Where two cabinet doors meet there is no post. Design the part on the left leaf that the right leaf's gasket closes on. It also lets the right leaf hold the left one shut, against 290 N per metre of height in a gale.

Datum: the seam between the leaves, their outer face, the bottom of the 2,000 mm opening; x to the right, y inward.

- Left leaf: 2 mm steel sheet, folded 18 mm inward at x = −4 to −2. A stiffener starts at x = −42. You may weld to its back.
- Right leaf: the same fold at x = 2 to 4. Its foam gasket lies on its back at x = 24 to 39, is 28 mm thick, and should be squeezed to 20.
- The frame's own flanges cover the lowest and highest 42 mm, in the gasket's plane.

Two pairs of doors per station: 600 a year.

The gasket starts at the sheet's back, y = 2, and should be 20 mm thick when shut, so the sealing face must lie at y = 22. That calls for a Z-shaped strip: a flange welded to the left leaf, a 20 mm step, and a flange that reaches behind the right leaf.

The step stands at x = −10, 6 mm clear of the leaf's fold. The weld flange ends at −36, before the stiffener. The sealing flange runs to x = 42, 3 mm past the gasket, and passes 4 mm behind the right leaf's fold.

Steel DC01, 2 mm thick, folds sharply and welds to the leaf. Wind of 0.29 N/mm acts about 41 mm from the step: 12 N mm per mm of height, over 2² / 6 mm², is 18 MPa.

The strip is 1,914 mm long, so it ends 1 mm from the frame's flanges at both ends. It is laser-cut, folded, and powder-coated with the leaf.

The model, in CadQuery:

```python
"""Astragal."""

import cadquery as cq

SKIN = 2
DOOR_H = 2000
REBATE, STOP_W = 22, 42  # the flange on which the gasket seats

# The inside radius is one thickness
inside = SKIN
outside = inside + SKIN

# on the left leaf; the right leaf shuts on it
result = (
    cq.Workplane("XY", origin=(0, 0, STOP_W + 1))
    .moveTo(-36, SKIN)
    .hLineTo(-10 - outside)
    .tangentArcPoint((outside, outside))
    .vLineTo(REBATE - inside)
    .tangentArcPoint((inside, inside))
    .hLineTo(STOP_W)
    .vLineTo(REBATE + SKIN)
    .hLineTo(-10 - SKIN + outside)
    .tangentArcPoint((-outside, -outside))
    .vLineTo(2 * SKIN + inside)
    .tangentArcPoint((-inside, -inside))
    .hLineTo(-36)
    .close()
    .extrude(DOOR_H - 2 * STOP_W - 2)
)
```
